A probe with a smooth plastic barrel, Ø38.1, has to stay at the depth the user sets, and slide freely once a nut is loosened. Design the ring that grips it.

The ring stands in a seat Ø48.4 and 1 mm deep; take the seat's floor as z 0. Above the seat the space widens to Ø52.5. The nut comes down from above with an inner cone of 45°, Ø44 at its mouth and narrowing to Ø38.5. The mouth should first touch at z 4 and can follow 2.5 mm further. It presses with about 480 N. The probe weighs less than 3 N. The barrel must not be scored. Splashes of water up to 40 °C reach the ring. 200 are needed a year.

PTFE is soft enough not to score the barrel and lets the nut's cone slide as it turns. The ring is turned from tube, parted off and slit.

Its bore of 38.2 leaves 0.1 mm when free. Closing that takes 0.3 mm of circumference, and the 2 mm slit gives ample room. The outer cone runs at 45° from Ø48 at z 2 to Ø40 at z 6, so the nut's Ø44 mouth meets it at z 4. Below the cone a 2 mm cylindrical land sits in the seat. At the top a narrow flat and a 0.3 mm chamfer replace a knife edge.

PTFE grips poorly: at a friction of 0.05 the 480 N hold only some 20 N. That is still several times the probe's weight. PTFE also creeps, and the nut's spare travel allows retightening.

The part in FreeCAD (millimetres):

```python
"""Clamp ring."""

import FreeCAD as App
import Part
from FreeCAD import Vector

RING_D = 48
RING_H = 6
RING_LAND = 2
RING_TOP_D = 40
RING_BORE, RING_EDGE, RING_SLIT = 38.2, 0.3, 2


def half_section(*points):
    """The half section of a round piece, from (diameter, z) corners."""
    corners = [Vector(d / 2, 0, z) for d, z in points]
    return Part.Face(Part.makePolygon(corners + corners[:1]))


ring = half_section(
    (RING_BORE, 0), (RING_D, 0), (RING_D, RING_LAND), (RING_TOP_D, RING_H),
    (RING_BORE + 2 * RING_EDGE, RING_H), (RING_BORE, RING_H - RING_EDGE),
).revolve(Vector(0, 0, 0), Vector(0, 0, 1), 360)
ring = ring.cut(Part.makeBox(RING_D, RING_SLIT, RING_H, Vector(0, -RING_SLIT / 2, 0)))

result = ring
Part.show(result)
```
